This hollow part joins motor, gear and brake in a robot's wrist joint, turns at up to 3,030 rpm and lets a slowly turning 10 mm wire tube pass through it. From its gear end (z = 0) it carries a 15 mm bearing at 0 to 5, the gear's wave generator (17 mm bore) at 6 to 12, a lip seal for 19 mm at 20.5 to 24.5, a second 15 mm bearing at 26 to 31, a loose spacer ring and then a rotor of 14.06 mm bore at 33 to 45, brake washers with flats 12.9 mm apart between two circlips for a 14 mm shaft, at 48 to 49 and 57.5 to 58.5, and an encoder hub of 14.04 mm bore, held by a set screw, up to its end at 66.5. It enters the seal from the gear's side; the motor gives 0.45 Nm at most, a brake blow puts 250 N across the axis at z = 56, and 4,500 are needed a year.

The seal's lip would wear a groove in soft steel, so I turn and drill the shaft from tempered 42CrMo4 bar, harden the seal's track by induction and grind it with the other seats.

The 19 mm track is the widest step, so no bearing is pressed over it. Behind it a 20° cone falls to a 17 mm shoulder for the rear bearing; the lip climbs this cone when the shaft goes in.

The rear bearing's seat ends at 32.7, so the rotor at 33 rests on the spacer alone and clamps the bearing's inner ring.

An 11 mm bore leaves 0.5 mm round the wire tube. Two flats, 12.8 mm apart, drive the washers and take the set screw; the wall there is 0.9 mm. The brake blow bends the 14 mm part with 250 × 23.5 / 167 = 35 MPa.

CAD program (build123d, mm):

```python
"""Small motor shaft. Its gear end is drawn at z = 3.5, so every z in this program is 3.5 more than in the text above."""

from math import cos, radians, sin, tan
from types import SimpleNamespace as Sizes
from build123d import *

WRIST_STEP = 94.65
LARGE = Sizes(
    name="Large", rated=108, peak=150,
    r=58, port_r=57.3, blend=12, wall=3.5, centre=65.2, side=70.65,  # barrel and side branch
    rim=38, top=65.5, top_tilt=7, band=4, bead=1.5,  # cap: heights over the centre
    crown=((0, 0), (1.3, 0.25), (2.8, 0.5), (4.7, 0.73), (7, 0.89), (9.8, 0.975), (13, 1)),  # inset, share of the height
    post_r=49, posts={45: 16, 135: 6, 225: 6, 315: 16},  # angle of each cap screw: length of its standoff
    flange_d=115.5, flange_t=3.5, mouth_z=8.5,
    screw=4, coupling_d=100, coupling_step=30, coupling_length=12, washer=(8, 0.8), twist=8, pilot_d=88, pilot_h=1.5,  # keyhole coupling
    mouth_d=112.6, slide_bore=109.5, slide_top=13,  # slide ring and its room
    gear_d=110, gear_circle=102, gear_screws=12, gear_screw=35, race_d=90, race_z=19, spline_z=38, plate_z=41, seat_z=46,  # size 25 gear
    ring_d=85, ring_bore=64, ring_circle=77, ring_screws=16, ring_screw=25, ring_head_z=4, ring_z=10, ring_top=20, ring_lip=(89, 13), cord=1.5, ring_seal=67, plate_seal=93,
    bearing=(25, 37, 7), bearing_name="6805", front_z=4.5, rear_z=43.5, abutment=27.4, seal=(30, 40, 4), seal_z=37.5, plate_wall=3,
    shaft_d=24, shaft_bore=20, flats=22.5, cam_seat=28, guide_bore=15, steady=(17, 23, 4), steady_name="6703",
    stator_d=84, gap_d=48, stack=(53, 73), coil=6, slots=18, poles=16, shelf_z=55, deck_z=83, deck_hole=40, lead_y=14, lead_hole=7,  # motor
    star_r=45.6, star_hub=32, spokes=3, spoke_root=11, spoke_blend=8, spoke_window=(19, 33.5), pin=(47, 90), clip=(22.9, 1.2, 30), shim=(36, 1),  # brake
    clutch=(0.5, 440),  # its wave spring's strip and newtons: at friction 0.15 the star slips at 1.9 N m, 1.5 to 2.3 over all tolerances; the full load puts 1.05 on it
    hub_d=32, hub_angle=200, disc_d=56, disc_bore=27, head_angle=270, magnet_d=30, magnet_angle=240, sensor_angle=180, cover_r=31,  # encoders
    board_r=53.5, board_flat=46, heat_pads=(67, 113), power_wire="AWG18 PTFE flex", phase_wire="AWG16 PTFE", phase_amps=11.7, slack=(26, 7), arches=(51, 65), tails=(58, 60), leads=(71, 19, 16, 25),
    sockets={"J1": (39, 12), "J2": (39, -7), "J3": (39, -35), "J4": (39, -23), "J5": (39, 31.5), "J6": (44, 64), "J7": (42, 241), "J8": (40, 180), "J9": (41, -61)},
)
SMALL = Sizes(
    name="Small", rated=14, peak=28,
    r=37.5, port_r=37, blend=8, wall=3, centre=47.3, side=WRIST_STEP - 47.3,
    rim=24, top=54, top_tilt=0, band=4, bead=1.4,
    crown=((0, 0), (0.5, 0.2), (1, 0.4), (1.6, 0.6), (2.4, 0.77), (4, 0.9), (6.5, 0.975), (9.5, 1)),
    post_r=30, posts={60: 8, 180: 8, 300: 8},
    flange_d=75, flange_t=3, mouth_z=7.5,
    screw=3, coupling_d=62, coupling_step=36, coupling_length=10, washer=(6, 0.5), twist=10, pilot_d=52, pilot_h=1.5,
    mouth_d=72, slide_bore=69.7, slide_top=9.5,
    gear_d=70, gear_circle=64, gear_screws=8, gear_screw=25, race_d=54, race_z=13, spline_z=26.5, plate_z=29, seat_z=32,  # size 14 gear
    ring_d=50, ring_bore=36, ring_circle=44, ring_screws=8, ring_screw=16, ring_head_z=3, ring_z=7.5, ring_top=13.5, ring_lip=(53, 9.5), cord=1, ring_seal=37.5, plate_seal=56,
    bearing=(15, 24, 5), bearing_name="6802", front_z=3.5, rear_z=29.5, abutment=17, seal=(19, 27, 4), seal_z=24, plate_wall=2.2,
    shaft_d=14, shaft_bore=11, flats=12.8, cam_seat=17, guide_bore=8, steady=(10, 15, 4), steady_name="6700",
    stator_d=50, gap_d=27, stack=(36.5, 48.5), coil=3.5, slots=12, poles=10, shelf_z=39, deck_z=56, deck_hole=26, lead_y=9, lead_hole=5,
    star_r=26.7, star_hub=19, spokes=4, spoke_root=5.5, spoke_blend=4, spoke_window=(), pin=(28.5, 120), clip=(13.4, 1, 18), shim=(21, 0.5),
    clutch=(0.22, 100),  # slips at 26 N m on the joint, 21 to 32 over all tolerances; the full load puts 13 on it, and the gear bears 36
    hub_d=21, hub_angle=245, disc_d=36, disc_bore=18, head_angle=245, magnet_d=20, magnet_angle=150, sensor_angle=157, cover_r=19,
    board_r=33.5, board_flat=30, heat_pads=(), power_wire="AWG22 PTFE flex", phase_wire="AWG22 PTFE", phase_amps=2.5, slack=(17, 5.5), arches=(39, 49), tails=(60, 55), leads=(65, 14, 12, 18),
    sockets={"J1": (24.5, 9), "J2": (24.5, -17), "J3": (22.6, -41), "J4": (28.6, -39.5), "J5": (25, 40), "J6": (27, 86), "J7": (27.5, 203), "J8": (28, 157)},
)
EASE = 0.3
LEAD_IN = 0.5
PRESS = 0.04
BEARING_FIT = 0.01
SEAL_CONE = 20
SEAT_CONE = (0.4, 0.8)
ROTOR_GAP = 1
SPACER_PROUD = 0.3
BOARD_LIFT = 8
BOARD_T = 1.6
COVER_LIFT = 16
STAR_LIFT = 3
STAR_T = 1.5
WAVE_H = 5.5
SHAFT_END = 14
HUB_TOP = 18.5
MAGNET_NOSE = 0.4
CODE_INSET, CODE_DENSITY = 2, 40  # the track's middle from the disc's rim, and lines for each mm of its radius: one pitch, so one read head for both discs
UP = (Align.CENTER, Align.CENTER, Align.MIN)
CUT = Mode.SUBTRACT
for size in (LARGE, SMALL):
    size.rim_z = size.centre + size.rim
    size.star_z = size.deck_z + STAR_LIFT
    size.board_z = size.deck_z + BOARD_LIFT
    size.parts_z = size.board_z + BOARD_T
    size.cover_z = size.parts_z + COVER_LIFT
    size.lead_z = size.stack[1] + size.coil / 2
    size.wave_z = size.star_z - size.shim[1] - WAVE_H
    size.shim_zs = (size.wave_z - size.shim[1], size.star_z - size.shim[1], size.star_z + STAR_T)
    size.clip_zs = (size.shim_zs[0] - size.clip[1], size.shim_zs[2] + size.shim[1])
    size.track_top = size.rear_z - (size.seal[0] - size.abutment) / 2 / tan(radians(SEAL_CONE))
    size.spacer_z, size.seat_end = size.rear_z + size.bearing[2], size.stack[0] - SPACER_PROUD
    size.nose_d, size.nose_z = size.bearing[1] + 2 * size.plate_wall, size.stack[0] - ROTOR_GAP
    size.code_lines = round(CODE_DENSITY * (size.disc_d / 2 - CODE_INSET))
    size.guide_d = size.steady[0]
    size.magnet_z = size.deck_z + HUB_TOP + MAGNET_NOSE
    size.thread = 2.5 * size.screw
    size.head_r = size.disc_d / 2 + 2.5
    size.sensor_r = size.magnet_d / 2 + 1.5


def polar(r, angle, z=0):
    return (r * cos(radians(angle)), r * sin(radians(angle)), z)


def bolt_circle(d, count, z=0, start=0):
    return [polar(d / 2, start + 360 * k / count, z) for k in range(count)]


def half_section(*corners):
    """A section to revolve about z, through (diameter, z); a third number is that corner's chamfer, or its radius if negative."""
    with BuildSketch(Plane.XZ) as section:
        Polygon(*[(c[0] / 2, c[1]) for c in corners], align=None)
        for d, z, ease in (c for c in corners if len(c) == 3):
            corner = section.vertices().sort_by_distance((d / 2, z, 0))[0]
            chamfer(corner, ease) if ease > 0 else fillet(corner, -ease)
    return section.sketch


def ring_section(bore, d, z0, z1, ease=0):
    more = (ease,) if ease else ()
    return half_section((bore, z0, *more), (d, z0, *more), (d, z1, *more), (bore, z1, *more))


def clip_grooves(s):
    """Lower and upper edge of the two circlip grooves, DIN 471."""
    width = s.clip[1] + 0.1
    return [(s.clip_zs[0], s.clip_zs[0] + width), (s.clip_zs[1] - 0.1, s.clip_zs[1] - 0.1 + width)]


def shaft_blank(s, stock=0):
    """The seal's track is its widest step: grooves, flats and the bearing's seat pass clear of the lip, which then climbs a cone, and no ring goes over the track."""
    seat, cam, track, shoulder, collar = s.bearing[0] + BEARING_FIT + stock, s.cam_seat + PRESS + stock, s.seal[0] + stock, s.front_z + s.bearing[2], s.ring_top + 2
    end = s.deck_z + SHAFT_END
    return half_section((s.shaft_bore, s.front_z), (seat, s.front_z, LEAD_IN), (seat, shoulder), (cam, shoulder, EASE), (cam, collar), (track, collar), (track, s.track_top),
                        (s.abutment + stock, s.rear_z), (seat, s.rear_z), (seat, s.seat_end - SEAT_CONE[1]), (seat - SEAT_CONE[0], s.seat_end), (s.shaft_d, s.seat_end),
                        (s.shaft_d, end, EASE), (s.shaft_bore, end))


s = SMALL

with BuildPart() as piece:
    revolve(shaft_blank(s), Axis.Z)
    for z0, z1 in clip_grooves(s):
        revolve(ring_section(s.clip[0], s.shaft_d + 1, z0, z1), Axis.Z, mode=CUT)
    with Locations(*bolt_circle(s.flats + 2, 2, s.clip_zs[0])):
        Box(2, s.shaft_d, 2 * SHAFT_END, align=UP, mode=CUT)

result = piece.part
```
